- Protects a servo's lead where it leaves the aluminium case, and keeps tugs and vibration off the solder joints.
- Datum: the lead's axis, at the wall's outer face.
- Lead: three cores of 1.4 mm side by side, lying flat.
- Notch in the wall: 6 mm wide, from 4.5 mm below the axis, where a cover closes it, to 1.8 mm above. The wall is 1.6 mm thick, but only 1.0 mm thick lower than 3.2 mm below the axis.
- Inside, a circuit board lies 3.2 mm below the axis.
- Outside, no more than 6 mm may stand out.
- Dust must stay out; some fuel and oil may get on it.
- 5,000 a year.

Fuel and oil point to nitrile rubber, and the undercut shape to a mould, parted at the lead with a slide for the lead's slot.

The slot is three bores of 1.2 mm, 1.4 mm apart like the cores and joined by a slit 0.3 mm high, so the rubber grips each core of 1.4 mm. A plain slot of 4.0 x 1.2 mm would not keep dust out: its flat walls would leave four grooves between the round cores, each about 0.7 mm wide and 0.6 mm deep, open from end to end. The ribs between the bores fill these grooves down to where the cores are only 0.03 mm apart. The neck is 6.3 mm wide in a 6 mm notch and closes it against dust. Its foot reaches down to the cover, which traps the part once it is shut.

Inside the wall a flange 7.2 mm wide and 1 mm thick stops the relief from being pulled out. It ends level with the board's top. Outside, a sleeve tapers from 7.6 x 5.8 mm to 6 x 3 mm over 4.6 mm. It grows softer toward its end, so the lead bends in a curve and not at the wall's edge.

CAD program (build123d, mm):

```python
"""Strain relief. The case's outer wall lies at x = 0, the lead on the X axis."""

from build123d import *

COVER_Z = 2.7
REBATE_WALL = 1
LEDGE_Z, LEDGE_W = 4, 0.6
NOTCH_W, NOTCH_Z = 6, 9
LEAD_Z = 7.2
CORE_D = 1.4
BOOT_L, BOOT_BASE, BOOT_TIP, BOOT_R = 4.6, (7.6, 5.8), (6, 3), 0.7
BOOT_FLANGE_W, BOOT_FLANGE_T, BOOT_FLANGE_Z = 7.2, 1, 10
BOOT_BORE, BOOT_NECK_W = CORE_D - 0.2, NOTCH_W + 0.3  # tight on each core and in the notch
BOOT_SLIT = 0.3  # joins the three bores; the ribs above and below it fill the grooves between the cores

wall = REBATE_WALL + LEDGE_W
with BuildPart() as boot:
    for x, size in ((0, BOOT_BASE), (-BOOT_L, BOOT_TIP)):
        with BuildSketch(Plane.YZ.offset(x)):
            RectangleRounded(*size, BOOT_R)
    loft()
    # neck, foot on the cover and inner flange
    with Locations((0, 0, NOTCH_Z - LEAD_Z)):
        Box(wall, BOOT_NECK_W, NOTCH_Z - LEDGE_Z, align=(Align.MIN, Align.CENTER, Align.MAX))
        Box(REBATE_WALL, BOOT_NECK_W, NOTCH_Z - COVER_Z, align=(Align.MIN, Align.CENTER, Align.MAX))
    with Locations((wall, 0, LEDGE_Z - LEAD_Z)):
        Box(BOOT_FLANGE_T, BOOT_FLANGE_W, BOOT_FLANGE_Z - LEDGE_Z, align=(Align.MIN, Align.CENTER, Align.MIN))
    with BuildSketch(Plane.YZ):
        with GridLocations(CORE_D, 0, 3, 1):
            Circle(BOOT_BORE / 2)
        Rectangle(2 * CORE_D, BOOT_SLIT)
    extrude(amount=2 * BOOT_L, both=True, mode=Mode.SUBTRACT)

result = boot.part
```
